- Holds a fixed landing leg under a drone's hub. Datum: the point where the leg's axis meets the hub's flat underside.
- The leg runs down and outward, 18.5° from vertical.
- Its upper end is a collar 32.95 mm across. The end face lies 7 mm below the datum along the axis. An M4 cross-bolt passes the collar 11 mm below that face, fore and aft.
- Four vertical M4 screws come down through the hub, 11 mm inboard and 7 mm outboard of the datum, at 28 mm to either side. They reach 7.5 mm below the underside.
- Worst load: 569 N upward at the foot, 155 mm outboard, so 88 N m at the hub.
- Room: 21 mm inboard and 40 mm to either side.
- Outdoors, wet grass and grit. 120 a year.

88 N m through a short joint calls for solid metal: 6061-T6, milled, tumbled, then anodised black against the wet.

The block is built along the leg's axis and its top is cut at 18.5°, so the socket is a plain straight bore and the cut face lies flat on the hub. The bore is 33, 18 deep. A 25 mm hole goes on through the top and leaves a 4 mm ledge for the collar to push against.

Over that depth the landing moment becomes roughly 7 kN at the socket's mouth, pushing along the splay. The walls beside the bore take it in tension, so the boss is 45 wide there, 6 mm a side, and only 38 the other way.

Above the boss a flange 68 wide carries the four threads, clear of the boss. It is wedge-shaped. At the thin outboard side the threads are still about 9 mm long, more than the 7.5 that the screws reach. The cross-bolt has a clearance hole on one side and its thread on the other, so it needs no nut.

The model, in CadQuery:

```python
"""Leg bracket. z runs up the leg's axis from the socket's mouth, and +x is the outboard side; the brief's datum is at z = 25."""

from math import cos, radians, sin
import cadquery as cq

ROOT_PASSAGE = 25
SPLAY = 18.5
BRACKET_H, BRACKET_FLANGE, BRACKET_W, BOSS_W, FLANGE_W, BRACKET_SEAT = 25, 11, 38, 45, 68, 7
BRACKET_SCREW_X, BRACKET_SCREW_Y, LEG_BOLT_Z = (-11, 7), 28, 7
COLLAR_D = 33
CLEARANCE = {2: 2.4, 2.5: 2.9, 3: 3.4, 4: 4.5, 5: 5.5}

BRACKET_THREADS = [(x, y) for x in BRACKET_SCREW_X for y in (BRACKET_SCREW_Y, -BRACKET_SCREW_Y)]

a = radians(SPLAY)
splayed = cq.Workplane(cq.Plane(origin=(0, 0, BRACKET_H), xDir=(cos(a), 0, -sin(a)), normal=(sin(a), 0, cos(a))))

# Boss and flange, cut off at the splay angle
boss = cq.Workplane("XY").rect(BRACKET_W, BOSS_W).extrude(BRACKET_H - BRACKET_FLANGE).edges("|Z").fillet(14)
flange = (
    cq.Workplane("XY")
    .workplane(offset=BRACKET_H - BRACKET_FLANGE)
    .rect(BRACKET_W, FLANGE_W)
    .extrude(2 * BRACKET_FLANGE)
    .edges("|Z")
    .fillet(6)
)
above = splayed.rect(2 * FLANGE_W, 2 * FLANGE_W).extrude(2 * BRACKET_FLANGE)
part = boss.union(flange).cut(above)

# Collar socket and root passage
part = (
    part.faces("<Z")
    .workplane(origin=(0, 0, 0))
    .cboreHole(ROOT_PASSAGE, COLLAR_D, BRACKET_H - BRACKET_SEAT)
    .faces("<Z")
    .edges(cq.selectors.RadiusNthSelector(-1))
    .chamfer(0.5)
)

# Bracket screws, square to the splayed face
part = part.copyWorkplane(splayed).pushPoints(BRACKET_THREADS).hole(4)

# Leg bolt: clearance on one side, thread on the other
part = (
    part.copyWorkplane(cq.Workplane("XZ", origin=(0, -BOSS_W / 2, 0)))
    .pushPoints([(0, LEG_BOLT_Z)])
    .hole(CLEARANCE[4], 8)
    .copyWorkplane(cq.Workplane("ZX", origin=(0, BOSS_W / 2, 0)))
    .pushPoints([(LEG_BOLT_Z, 0)])
    .hole(4, 8)
)

result = part
```
